Four of these carry the castors of a 4.7 t guided vehicle, one above each castor.

Requirements, with y along the vehicle and z from the floor:

- It spans between two upright steel plates, whose facing sides lie at y = 608 and y = 1120 mm.
- A castor pad, 180 mm across and 145 mm along, sits beneath it. The pad's top face is at z = 275 mm and its centre at y = 950 mm.
- Cables pass above z = 410 mm.
- The castor pushes up with 8.5 kN normally, and with 17 kN if the floor lets only two castors bear.
- The wheel trails, so this force can act 65 mm to any side of the pad's centre.
- 96 pieces a year, for indoor use.

The trailing wheel both bends and twists the beam, which calls for a closed section. I choose S355 box tube of 100 x 100 x 4 mm, sawn square to 512 mm so that it fits between the plates and is welded to both.

Bending is worst when the force acts 65 mm toward the farther plate: 17 x 235 / 512 x 342 = 2670 N m. A section modulus of about 45,000 mm³ gives 59 MPa. With the wheel turned sideways, the twist is 17 x 65 = 1100 N m. The shear is then 1,100,000 / (2 x 96² x 4) = 15 MPa. Both are low for a welded joint that sees every floor bump.

The top lies at z = 375 mm, 35 mm below the cables. The pad stands 40 mm out on either side, which leaves room for a weld along the tube. The beam needs no holes, since the castor's screws end in the pad.

The model, in CadQuery:

```python
"""Castor beam, drawn about its own middle, which lies at y = 864 and z = 325 mm in the vehicle."""

import cadquery as cq

CASTOR_BEAM = (100, 100, 4)
WEB_T, BULKHEAD_Y, END_PLATE_Y = 8, 600, 1120


def box_section(w, h, wall, length, plane="XZ"):
    """Hollow section to EN 10219."""
    outer = (
        cq.Workplane(plane)
        .rect(w, h)
        .extrude(length / 2, both=True)
        .edges("|Y")
        .fillet(2 * wall)
    )
    inner = (
        cq.Workplane(plane)
        .rect(w - 2 * wall, h - 2 * wall)
        .extrude(length / 2, both=True)
        .edges("|Y")
        .fillet(wall)
    )
    return outer.cut(inner)


section = CASTOR_BEAM
length = END_PLATE_Y - BULKHEAD_Y - WEB_T

result = box_section(*section, length)
```
